Holding the upper pin of a 30 kg freezer door, this part stands on the cabinet's front face, and the door's weight rests on another hinge about 1,350 mm below. Taking the pin's axis and its shoulder as datum, the face is 42.5 mm behind the axis, and M5 threads lie behind it at 5 mm to each side, 26 and 48 mm above the shoulder; the pin's M10 stub rises 22 mm and has a flat 3.8 mm from the axis, to stop it turning while its nut is tightened. Covers leave 23 mm free to each side of the axis, 16 mm in front (13.6 mm from 8.5 mm above the shoulder upward) and 68 mm above. The door's centre of mass is 318 mm from the axis; it opens to 100°, loads the pin about 16 mm below the shoulder, and may be tugged forward with 100 N, 830 mm above the lower hinge; 3,000 a year are built.

Because the weight rests below, the upper pin only stops the door from leaning: 300 N × 318 / 1,350 = 71 N. With the door open, a tug adds 100 × 830 / 1,350 = 61 N.

An angle of 6.35 mm mild steel, 40 mm wide, carries this from pin to face. At the lower screws the stress is 132 × 42 / (29 × 6.35² / 6) = 28 MPa. The thickness also gives the pin's flat a long seat.

The arm reaches 13.5 mm past the axis, with 10 mm corner radii in front. The leg is 58 mm high, which leaves 10 mm beyond the upper screws. Four 5.5 mm holes give the M5 screws a little play for setting the door. The pin's hole is 10.2 mm with a matching flat, so one spanner tightens the nut.

The blank is laser-cut and bent to an inside radius of 9 mm. The screw holes are drilled afterwards, so their height doesn't depend on the bend. It is zinc plated.

CAD program (CadQuery, mm):

```python
"""Hinge bracket, drawn upside down: the origin is on the pin's axis at its shoulder, z points down and y to the cabinet."""

import math
import cadquery as cq

NOSE = 60
HINGE_T = 6.35
FRAME_T = 1.5
CHAMBER_V = 32
AXIS_V = FRAME_T + CHAMBER_V / 2
HINGE_Y = AXIS_V - NOSE
STUB_D = 10
STUB_FLAT = 3.8
HINGE_W = 40
HINGE_LEG = 58
HINGE_R = 9
HINGE_HOLES = [(x, z) for x in (-5, 5) for z in (-26, -48)]


def bracket_body(leg):
    back = -HINGE_Y
    return (
        cq.Workplane("YZ")
        .polyline([
            (back, -leg),
            (back, 0),
            (-13.5, 0),
            (-13.5, -HINGE_T),
            (back - HINGE_T, -HINGE_T),
            (back - HINGE_T, -leg),
        ])
        .close()
        .extrude(HINGE_W / 2, both=True)
        .edges(cq.selectors.NearestToPointSelector((0, back - HINGE_T, -HINGE_T)))
        .fillet(HINGE_R)
        .edges(cq.selectors.NearestToPointSelector((0, back, 0)))
        .fillet(HINGE_R + HINGE_T)
        .edges("|Z and <Y")
        .fillet(10)
    )


def d_hole():
    """Keys a hinge pin."""
    r = STUB_D / 2 + 0.1
    flat = STUB_FLAT + 0.1
    half = math.sqrt(r**2 - flat**2)
    return cq.Workplane("XY").moveTo(-half, flat).threePointArc((0, -r), (half, flat)).close()


screw_holes = (
    cq.Workplane("XZ", origin=(0, -HINGE_Y, 0))
    .pushPoints(HINGE_HOLES)
    .circle(5.5 / 2)
    .extrude(HINGE_T)
)

result = bracket_body(HINGE_LEG).cut(d_hole().extrude(-HINGE_T)).cut(screw_holes)
```
